On a walking exoskeleton this part joins the knee's drive housing to the hip's and sets the length of the thigh. Datum: knee axis, x up the thigh; z = 0 is the housings' outer face, on which the part lies.
- Knee housing: three M5 threads on the centre line at x 118, 143 and 168. The housing ends at x 184.
- Hip housing: a groove 36.1 mm wide. An M6 stud stands in it, 135 mm below the hip axis.
- Hip to knee: 370 to 490 mm in 5 mm steps, with the stud ending the travel. A latch clamped on the outer face has two 3 mm pins, 11 mm either side of the centre line, that enter 2 mm.
- Room: x 100 to 390.
- Load: 108 N m sideways at every step, pressing the inner face together.
- The setting must be readable. 120 a year.

Sideways bending at every step governs, so the thickness matters most: 16 mm of 7075, milled from flat bar, 36 mm wide to fill the groove.

The stud needs a 6.4 mm slot right through. Its ends meet the stud at exactly 370 and 490 mm. The latch's pins enter 25 pairs of blind holes, only 2.2 mm deep plus the drill point, because they lie in the face under tension.

Weight comes out of the other face, which is in compression: a channel 16 mm wide and 11 mm deep. With channel, slot and holes all cut, 108 N m gives about 120 MPa inside and 106 MPa outside, before the holes' local rise. Beside the knee's screws, where the moment dies away, two more pockets leave a 4 mm skin.

Marks every 10 mm along both edges form the scale. The anodising is thin, because a hard coat would crack under the repeated load.

The model, in CadQuery:

```python
"""Thigh rail. Lies along x, measured from the knee axis."""

import cadquery as cq

THIGH, THIGH_RANGE = 425, (-55, 65)  # 370 to 490
CLEAR = {2: 2.4, 2.5: 2.9, 3: 3.4, 4: 4.5, 5: 5.5, 6: 6.6, 8: 9}
SUNK_HEAD = 2.24  # times the thread
CASE_LEN = 184
RAIL_X, RAIL_W, RAIL_T, RAIL_Y = 42, 36, 16, (105, 382)  # its thickness bears the sideways load
RAIL_CHANNEL, RAIL_ROOF = 16, 5  # hollow on the side that is in compression
RAIL_SCREWS = [(RAIL_X, y) for y in (118, 143, 168)]
LATCH_Y = 135
INDEX_PITCH = 5
INDEX_OFFSET = 11
INDEX_DEPTH = 2
STUD_SLOT = 6.4
TICK, TICK_DEPTH = 1.3, 0.3


def slot(x0, x1, width, height, ys=(0,)):
    """Slots along x, between the centres of their ends, from z = 0 up."""
    return (
        cq.Workplane("XY")
        .pushPoints([((x0 + x1) / 2, y) for y in ys])
        .slot2D(x1 - x0 + width, width)
        .extrude(height)
    )


def index_places():
    return range(THIGH - LATCH_Y + THIGH_RANGE[0], THIGH - LATCH_Y + THIGH_RANGE[1] + 1, INDEX_PITCH)


places, half = index_places(), RAIL_W / 2

rail = (
    cq.Workplane("XY")
    .box(RAIL_Y[1] - RAIL_Y[0], RAIL_W, RAIL_T, centered=(False, True, False))
    .translate((RAIL_Y[0], 0, 0))
    .edges("|Z")
    .fillet(6)
    .faces(">Z")
    .workplane(origin=(0, 0, RAIL_T))
    .pushPoints([(y, 0) for _, y in RAIL_SCREWS])
    .cskHole(CLEAR[5], SUNK_HEAD * 5, 90)
)
rail = rail.cut(slot(places[0] + 0.2, places[-1] - 0.2, STUD_SLOT, RAIL_T))
rail = rail.cut(
    slot(CASE_LEN + RAIL_CHANNEL / 2, RAIL_Y[1] - RAIL_CHANNEL / 2 - 4, RAIL_CHANNEL, RAIL_T - RAIL_ROOF)
)

# index holes, with a drill point
index_d, index_end = 3.1, RAIL_T - INDEX_DEPTH - 0.2
drill = (
    cq.Workplane("XZ")
    .polyline([(0, RAIL_T), (index_d / 2, RAIL_T), (index_d / 2, index_end), (0, index_end - 0.3 * index_d)])
    .close()
    .revolve(360, (0, 0), (0, 1))
    .val()
)
rail = rail.cut(
    cq.Workplane("XY")
    .pushPoints([(x, y) for x in places for y in (-INDEX_OFFSET, INDEX_OFFSET)])
    .eachpoint(lambda loc: drill.moved(loc))
)

# where the moment dies away
rail = rail.cut(slot(RAIL_Y[0] + 9, CASE_LEN - 10, 10, RAIL_T - 4, ys=(-10, 10)))

# scale
rail = rail.cut(
    cq.Workplane("XY", origin=(0, 0, RAIL_T - TICK_DEPTH))
    .pushPoints([(x, side * (half - 1)) for x in places[::2] for side in (-1, 1)])
    .slot2D(4 + TICK, TICK, 90)
    .extrude(TICK_DEPTH)
)

result = rail
```
